When a pool robot is lifted out, the water in its tub must run out through the floor. While its pump runs, the same openings must stay shut, or the pump draws unfiltered water through them.

- Floor: 3 mm thick, level, 12 mm above the pool floor.
- Openings: a 5 mm hole in the middle, with six ports of 7.6 mm round it on a 21 mm circle.
- Above the floor there is 7 mm of room, up to a filter basket.
- Suction in the tub: up to 0.05 bar.
- Water standing in the lifted tub: about 150 mm deep at first.
- Chlorinated or salt water.
- Fitted by hand, without tools.
- Two per robot, so 20,000 a year.

An umbrella valve does this with one piece and no spring. It hangs under the floor: suction pulls the disc up against the ports, and water standing above pushes it down. With 150 mm of water that push is 1.5 kPa on 272 mm² of ports, about 0.4 N, so the disc has to be limp.

Silicone stays soft and stands pool water. The disc is 34 mm across and covers the ports by 2.7 mm all round. It thins from 2 mm in the middle to 0.8 mm at the rim, so that the rim lifts first. At 2 mm deep it leaves 10 mm to the pool floor.

The stem fills the 5 mm hole. Its tapered barb, 6.2 mm across, is squeezed through and snaps out above the floor, where it stands 3 mm high. The undercut comes out of a compression mould because the rubber gives.

CAD program (CadQuery, mm):

```python
"""Drain valve. An umbrella under the floor: suction shuts it, the water inside opens it on lifting."""

import cadquery as cq

TUB_WALL = 3


def turned(profile):
    """A body of revolution from corners (radius, height)."""
    return cq.Workplane("XZ").polyline(profile).close().revolve(360, (0, 0), (0, 1))


valve = turned([(0, -2), (6, -1.8), (17, -0.8), (17, 0), (2.45, 0), (2.45, TUB_WALL), (3.1, TUB_WALL), (3.1, TUB_WALL + 0.5), (1.5, TUB_WALL + 3), (0, TUB_WALL + 3)])

result = valve
```
